Each actuator has two round 4 mm reed switches, and each is gripped by one of these in a moulded holder, 40,000 a year. Seen along the shaft, an M2.5 × 5 screw points at the axis with its head seated 14.9 mm out; the switch's centre is 12 mm out and 4.8 mm to one side of the screw, under a round roof, and the clamp's pocket is 6.15 mm long with its ceiling 13.3 mm out and its far wall 2.75 mm to the other side, above a drum of 9.2 mm radius. A replacement switch is pushed in endwise with the clamp in place but slack, and one of the two clamps is fitted turned end for end.

One screw has to push the switch sideways and up into its roof, so the clamp meets it with a 45-degree face. On the opposite side a heel 1 mm wide touches the pocket's ceiling, while the rest of the top lies 0.6 mm lower. Tightening the screw rocks the clamp about that heel and drives the wedge against the switch.

The section is the same along the whole length, so it is extruded in 6063-T6 and sawn into 6 mm pieces. No mould is needed, and metal gives the M2.5 screw a sound thread over the 2.8 mm that it reaches. The underside is 9.45 mm from the axis and clears the drum by about 0.2 mm.

Both ends of the wedge are countersunk to guide the switch in. With a lead at each end, the same piece works either way round.

The part in build123d (millimetres):

```python
"""Switch clamp. Drawn up by its screw, it rocks on its heel and wedges the switch into the channel. Both ends of the wedge lead the switch in.
Origin on the shaft's axis."""

from math import cos, radians, sin
from build123d import *

BODY_D = 34
M2_5 = 2.5
SWITCH_X = 12
SWITCH_Y = -4.8
SWITCH_D = 4
CLAMP_L = 6
CLAMP_HALF = 2.6
CLAMP_BOTTOM = 9.45
CLAMP_TOP = 12.7
CLAMP_HEEL = 13.3
CLAMP_TOE = -4.1
HEEL_W, WEDGE_LEAD = 1, 0.6


def polar(r, angle):
    return r * cos(radians(angle)), r * sin(radians(angle))


def outline(points, plane=Plane.XY):
    """A closed sketch through (u, v) points; a third number rounds that corner."""
    area = sum(a[0] * b[1] - a[1] * b[0] for a, b in zip(points, points[1:] + points[:1]))
    with BuildSketch(plane) as sketch:
        Polygon(*[p[:2] for p in (points if area > 0 else points[::-1])], align=None)
        for u, v, radius in (p for p in points if len(p) == 3):
            fillet(sketch.vertices().sort_by_distance((u, v, 0))[0], radius)
    return sketch.sketch


def radial(r, angle, z):
    """A plane that faces outward from the shaft, with its x along the shaft."""
    return Plane(origin=(*polar(r, angle), z), x_dir=(0, 0, 1), z_dir=(*polar(1, angle), 0))


R = BODY_D / 2
WEDGE = SWITCH_X - SWITCH_Y - SWITCH_D / 2 * 2**0.5
CLAMP_SECTION = [(CLAMP_BOTTOM, CLAMP_HALF), (CLAMP_HEEL, CLAMP_HALF), (CLAMP_HEEL, CLAMP_HALF - HEEL_W), (CLAMP_TOP, CLAMP_HALF - HEEL_W - 0.2),
                 (CLAMP_TOP, -CLAMP_HALF), (WEDGE - CLAMP_HALF, -CLAMP_HALF), (WEDGE + CLAMP_TOE, CLAMP_TOE), (CLAMP_BOTTOM, CLAMP_TOE)]

with BuildPart() as part:
    extrude(outline(CLAMP_SECTION), CLAMP_L / 2, both=True)
    with Locations(*[Location((SWITCH_X, SWITCH_Y, end * CLAMP_L / 2), (90 + 90 * end, 0, 0)) for end in (1, -1)]):
        Cone(SWITCH_D / 2 + WEDGE_LEAD, 0, SWITCH_D / 2 + WEDGE_LEAD, align=(Align.CENTER, Align.CENTER, Align.MIN), mode=Mode.SUBTRACT)
    with Locations(radial(CLAMP_TOP, 0, 0)):
        Cylinder(M2_5 / 2, R, mode=Mode.SUBTRACT)

result = part.part
```
